Between the two ball bearings of a drone's propeller motor, this part keeps the inner rings apart on a 12 mm shaft while an M6 screw clamps the whole stack with up to 6 kN. The bearings' facing sides are 32 mm apart, set by shoulders in the housing; their inner rings are 17.1 mm across, the housing round the part is bored 25 mm, and everything on the shaft turns at up to 3,800 rpm. We need 1,600 a year.

The length decides whether the bearings live. At 32 mm, equal to the distance between the housing's shoulders, the screw's force runs through inner rings and spacer and leaves the balls alone. A shorter one would pull the inner rings together and load them.

It is a plain ring, turned, drilled and parted from bar, with the parted end faced to length. The bore is 12.1 mm, to slide on the shaft. The outside is 16 mm, which stays on the inner rings and clear of the seals and the housing.

That leaves 86 mm² of section, so 6 kN gives 70 N/mm². Aluminium 7075-T6 carries this easily at a third of steel's weight, and nothing rubs on it, since it turns with the shaft.

CAD program (build123d, mm):

```python
"""Bearing spacer. As long as the distance between the housing's shoulders, so that the shaft's screw puts no load on the balls."""

import math
from build123d import *

def sin(angle):
    return math.sin(math.radians(angle))


def tan(angle):
    return math.tan(math.radians(angle))


BEARING_W = 8
SHAFT_D = 12
BEARING_Z = (38, 78)  # undersides of the two 6001 bearings
SPACER_D = 16


def outline(corners, plane=Plane.XY):
    """A face through corners (u, v), or (u, v, radius) where one is rounded."""
    points, edges, ends = [Vector(*c[:2]) for c in corners], [], []
    for k, corner in enumerate(corners):
        at, radius = points[k], corner[2] if len(corner) > 2 else 0
        back, on = (points[k - 1] - at).normalized(), (points[(k + 1) % len(points)] - at).normalized()
        half = back.get_angle(on) / 2
        ends.append(
            (at + back * radius / tan(half), at + (back + on).normalized() * (radius / sin(half) - radius), at + on * radius / tan(half)) if radius else (at, None, at)
        )
    for (_, _, last), (start, middle, end) in zip(ends[-1:] + ends, ends):
        if (start - last).length > 1e-6:
            edges.append(Edge.make_line(last, start))
        if middle is not None:
            edges.append(Edge.make_three_point_arc(start, middle, end))
    face = Face(Wire(edges))
    return plane * (face if face.normal_at().Z > 0 else -face)


def turn(profile, axis=Axis.Z, mode=Mode.ADD):
    """Revolves a profile of (radius, place along the axis) about Z or X."""
    plane = Plane.XZ if axis == Axis.Z else Plane((0, 0, 0), x_dir=(0, 1, 0), z_dir=(0, 0, -1))
    revolve(outline(profile, plane), axis, mode=mode)


BEARING_GAP = BEARING_Z[1] - BEARING_Z[0] - BEARING_W
bore = SHAFT_D + 0.1
outside = SPACER_D
height = BEARING_GAP
z = 0

with BuildPart() as part:
    turn([(bore / 2, z), (outside / 2, z), (outside / 2, z + height), (bore / 2, z + height)])

result = part.part
```
